The outer end of a drive wheel's shaft needs a support that bridges the wheel. Take the shaft's axis and the plane of two washers as datum: the washers sit on M10 studs, 114 mm to each side of the axis and 35 toward the rail; an oval flange bearing, 112 x 60 mm with two M8 bolts 90 apart, must have its mounting face 115 above that plane, and faces the wheel. The wheel is 150 in diameter and reaches from 22 below the plane to 8 above it, while the rail limits the part to 60 from the axis on its side. The bearing brings about 500 N, 13 below its mounting face and directed away from the rail; 500 pieces a year, for use indoors.

The part has to carry a bearing high over two studs and leave the wheel free between them. A hat of 4 mm S355 does this with four bends. It is laser cut and powder coated, with no tooling for 500 a year.

The legs are 174 mm apart outside and 166 inside, so the 150 mm wheel has 8 mm a side. The crown's inner face is the bearing's seat, 115 mm above the ears' seat, with 9 mm holes for its bolts.

Only the front of each leg is bent out as an ear, because the studs stand there. The back runs on straight, to 134 mm from the crown, and a 4 mm relief slot keeps the ear's bend from tearing it. The bracket is 106 mm deep, 53 each way from the shaft, inside the rail's limit. At the ears the bearing's force makes 500 x 0.102 = 51 N m, shared by two clamped joints.

CAD program (FreeCAD, mm):

```python
"""Bearing bracket. Drawn upside down: the crown's outer face lies on z = 0 and the ears' seat, the plane of the washers, on z = 119; the rail is toward -y. The front of each leg is bent out as an ear; its back runs on straight."""

import math

import FreeCAD as App
import Part
from FreeCAD import Vector

SHEET = 4
BEND_R = 4
CLEAR = {5: 5.5, 6: 6.6, 8: 9, 10: 11}  # clearance holes, ISO 273 medium
FRAME_HALF = 53  # half the depth, along y
TOP_HALF, TOP_H, TOP_EAR, TOP_EAR_R = 87, 119, 129, 7  # bearing bracket
TOP_EAR_BACK, TOP_LEG, RELIEF = -1, 134, 4
STUD_X = 114
STUD_Y = -35
FLANGE_HOLES = 90


def outline(points, y):
    """A closed face in the x-z plane at y, through corners (x, z) or (x, z, radius)."""
    corners = [Vector(p[0], y, p[1]) for p in points]
    ends = []  # where each corner begins and ends
    arcs = []
    for i, p in enumerate(points):
        corner = corners[i]
        if len(p) < 3:
            ends.append((corner, corner))
            arcs.append(None)
            continue
        radius = p[2]
        before = (corners[i - 1] - corner).normalize()
        after = (corners[(i + 1) % len(corners)] - corner).normalize()
        half_angle = before.getAngle(after) / 2
        setback = radius / math.tan(half_angle)
        start, end = corner + before * setback, corner + after * setback
        middle = corner + (before + after).normalize() * (radius / math.sin(half_angle) - radius)
        ends.append((start, end))
        arcs.append(Part.Arc(start, middle, end).toShape())

    edges = []
    for i, arc in enumerate(arcs):
        if arc:
            edges.append(arc)
        edges.append(Part.LineSegment(ends[i][1], ends[(i + 1) % len(ends)][0]).toShape())
    return Part.Face(Part.Wire(edges))


def both_sides(half):
    """Corners on the right, then the same on the left."""
    return [*half, *[(-p[0], *p[1:]) for p in reversed(half)]]


def folded(outside, inside):
    """The section of a sheet that is bent alike on both sides, from the right halves of its two faces."""
    return [*both_sides(outside[::-1]), *both_sides(inside[::-1])[::-1]]


def hat_section(half, height, ear):
    outer = BEND_R + SHEET
    return folded([(half, 0, outer), (half, height - SHEET, BEND_R), (ear, height - SHEET)], [(half - SHEET, SHEET, BEND_R), (half - SHEET, height, outer), (ear, height)])


def u_section(half, height):
    return folded([(half, 0, BEND_R + SHEET), (half, height)], [(half - SHEET, SHEET, BEND_R), (half - SHEET, height)])


front = outline(hat_section(TOP_HALF, TOP_H, TOP_EAR), TOP_EAR_BACK).extrude(Vector(0, -(FRAME_HALF + TOP_EAR_BACK), 0))
ear_corners = [e for e in front.Edges if abs(e.CenterOfMass.x) > TOP_EAR - 1 and abs(e.Length - SHEET) < 0.01]
front = front.makeFillet(TOP_EAR_R, ear_corners)
back = outline(u_section(TOP_HALF, TOP_LEG), FRAME_HALF).extrude(Vector(0, -(FRAME_HALF - TOP_EAR_BACK), 0))

# bend relief
relief_z = TOP_H - SHEET - BEND_R - RELIEF / 2
p1 = Vector(-TOP_HALF, TOP_EAR_BACK, relief_z)
p2 = Vector(-TOP_HALF, TOP_EAR_BACK + RELIEF / 2, relief_z - RELIEF / 2)
p3 = Vector(-TOP_HALF, TOP_EAR_BACK + RELIEF, relief_z)
up = Vector(0, 0, TOP_H)
relief = Part.Face(Part.Wire([
    Part.Arc(p1, p2, p3).toShape(),
    Part.LineSegment(p3, p3 + up).toShape(),
    Part.LineSegment(p3 + up, p1 + up).toShape(),
    Part.LineSegment(p1 + up, p1).toShape(),
])).extrude(Vector(2 * TOP_HALF, 0, 0))

part = front.fuse(back).cut(relief).removeSplitter()

for x in (-FLANGE_HOLES / 2, FLANGE_HOLES / 2):
    part = part.cut(Part.makeCylinder(CLEAR[8] / 2, TOP_LEG + 2, Vector(x, 0, -1)))
for x in (-STUD_X, STUD_X):
    part = part.cut(Part.makeCylinder(CLEAR[10] / 2, TOP_LEG + 2, Vector(x, STUD_Y, -1)))

result = part
Part.show(result)
```
